Seal between a cast gear housing and its flat sheet cover; it keeps soft grease in.

- Datum: output axis, x along the motor, y towards the motor's axis.
- Housing rim: outer edge on a radius of 35 mm, inner edge on 32.6 mm. It continues round a worm tunnel that reaches x = −22.9 and y = 46.4 mm, with a nose to x = −28.9 mm between y = 27 and 42 mm.
- The machined rim ends at x = 24.7 mm above y = 23.3 mm, where it is only 2.1 mm wide, and at x = 33.3 mm from there down to y = 4.9 mm. At the two inward corners of this edge, (24.7, 23.3) and (33.3, 4.9) mm, only 1.4 and 1.1 mm of metal are left beside the gear room.
- Three M3 screws at (−27, −25.7), (27, −25.7) and (−4, 48.1) mm. Each passes a solid land 4.6 mm across, which holds the cover 1.0 mm off the rim.
- Nothing else presses on the cover between the screws.
- Grease inside, dry room outside, no pressure.
- 50,000 a year.

Three screws on a thin cover can't squeeze solid rubber evenly round so long a rim. Closed-cell NBR foam needs little force and stands grease. At 1.5 mm thick it is compressed by a third when the cover meets the lands, whatever the screws' torque.

It is cut in one piece on a steel-rule die, which is cheap and copes with the irregular outline. The strip is 3.2 mm wide or more along most of the rim, and narrows at two corners: to 1.8 mm near x = 33 and y = 4.6 mm, and to 2.0 mm near x = 24.4 and y = 23 mm. Only the outer 0.7 and 0.9 mm of it lie on metal there. That can hold soft grease without pressure, but these are the seal's weak spots: foam that is cut or lies so much too far in leaves a gap, so the first gaskets must be checked there on the housing. Mostly it is wider than the metal under it, so it overhangs the gear room a little, but a narrower foam strip would stretch and twist in the assembler's hands.

The screw holes are 4.8 mm, to drop over the 4.6 mm lands. This locates the gasket while the cover goes on. Its ears follow the screws, so it stays a single flat ring with no loose pieces.

The part in FreeCAD (millimetres):

```python
"""Gasket."""

import FreeCAD as App
import Part
from FreeCAD import Vector

CENTRES = 34.5
CASE_R = 34.3
LIP = 0.7
TUNNEL_X = -22.2
TUNNEL_Y = CENTRES + 11.2
NOSE_X = -28.2
NOSE_WIDTH = 13.6
NECK_X = 25
EAR_ANGLES = (230, 310)
EAR_REACH = 39.7
EAR_WIDTH = 14
TUNNEL_EAR_Y = 51
COVER_HOLES = [(-27, -25.7), (27, -25.7), (-4, 48.1)]  # M3
CLIP_SCREW = COVER_HOLES[2]
FACED_NECK_X, FACED_NECK_Y, FACED_FLANGE_X, FACED_FLANGE_Y = 24.7, 23.3, 33.3, 4.9  # the faced rim ends short of neck and flange
RIM_CUTTER = 10
GASKET_THICK = 1.5
GASKET_WEB = 3.2
EAR_OVERHANG = 1  # the ears of cover and gasket stand so far out of the housing's
LAND_D = 4.6  # the cover is screwed down on three lands as high as the gap


def plate(x, y, width, height):
    return Part.makeBox(width, height, GASKET_THICK, Vector(x, y, 0))


def disc(radius):
    # the seam points along +y, where the tunnel swallows it
    return Part.makeCylinder(radius, GASKET_THICK).rotated(Vector(0, 0, 0), Vector(0, 0, 1), 90)


def upright_edges(shape):
    return [e for e in shape.Edges if e.BoundBox.ZLength > GASKET_THICK / 2]


def case_outline():
    """Wheel case, worm tunnel and nose with their lip, seen along the output axis."""
    tunnel = plate(TUNNEL_X - LIP, 0, NECK_X + 2 - TUNNEL_X + LIP, TUNNEL_Y + LIP)
    nose = plate(NOSE_X - LIP, CENTRES - NOSE_WIDTH / 2 - LIP, 10, NOSE_WIDTH + 2 * LIP)
    outline = disc(CASE_R + LIP).multiFuse([tunnel, nose]).removeSplitter()
    corners = []
    for e in upright_edges(outline):
        c = e.CenterOfMass
        if c.x < 0 and c.y > CENTRES - NOSE_WIDTH / 2 - LIP - 0.01 and (c.x < NOSE_X or c.y > TUNNEL_Y):
            corners.append(e)
    outline = outline.makeFillet(2, corners)
    return outline.fuse(plate(NOSE_X + 3, 20, 6, CENTRES - 20)).removeSplitter()


def ear_outlines():
    grow = EAR_OVERHANG
    ear = plate(EAR_REACH - 10 - grow, -EAR_WIDTH / 2 - grow, 10 + 2 * grow, EAR_WIDTH + 2 * grow)
    ear = ear.makeFillet(1.5 + grow, upright_edges(ear))
    ears = [ear.rotated(Vector(0, 0, 0), Vector(0, 0, 1), angle) for angle in EAR_ANGLES]
    width = EAR_WIDTH + 1
    tunnel_ear = plate(-width / 2 - grow, TUNNEL_EAR_Y - 10 - grow, width + 2 * grow, 10 + 2 * grow)
    ears.append(tunnel_ear.makeFillet(1.5 + grow, upright_edges(tunnel_ear)))
    return ears


def faced_area(inset):
    """What the cutter sweeps when it faces the cover's rim."""
    far = 60
    neck_x, neck_y = FACED_NECK_X - inset, FACED_NECK_Y - inset
    flange_x, flange_y = FACED_FLANGE_X - inset, FACED_FLANGE_Y - inset
    points = [(-far, -far), (far, -far), (far, flange_y), (flange_x, flange_y), (flange_x, neck_y),
              (neck_x, neck_y), (neck_x, far), (-far, far), (-far, -far)]
    wire = Part.makePolygon([Vector(x, y, 0) for x, y in points])
    area = Part.Face(wire).extrude(Vector(0, 0, GASKET_THICK))
    corner = [e for e in upright_edges(area)
              if abs(e.CenterOfMass.x - flange_x) < 0.01 and abs(e.CenterOfMass.y - neck_y) < 0.01]
    return area.makeFillet(RIM_CUTTER / 2 - inset, corner)


def cover_blank():
    flange = plate(20, 0, FACED_FLANGE_X - 20, FACED_NECK_Y)
    blank = case_outline().multiFuse(ear_outlines() + [flange]).removeSplitter()
    return blank.common(faced_area(0.3)).removeSplitter()


def gasket_blank():
    edge, hole = GASKET_WEB + 0.3, LAND_D / 2 + 0.1
    tunnel = plate(TUNNEL_X - LIP + edge, 10,
                   FACED_NECK_X - TUNNEL_X + LIP - 2 * edge, CLIP_SCREW[1] - hole - edge - 10)
    flange = plate(10, -5, FACED_FLANGE_X - edge - 10, FACED_NECK_Y - edge - 1 + 5)
    opening = disc(CASE_R + LIP - edge).multiFuse([tunnel, flange]).removeSplitter()
    opening = opening.makeFillet(1, upright_edges(opening))
    blank = cover_blank().cut(opening)
    for x, y in COVER_HOLES:
        blank = blank.cut(Part.makeCylinder(hole, GASKET_THICK, Vector(x, y, 0)))
    return blank.removeSplitter()


result = gasket_blank()
Part.show(result)
```
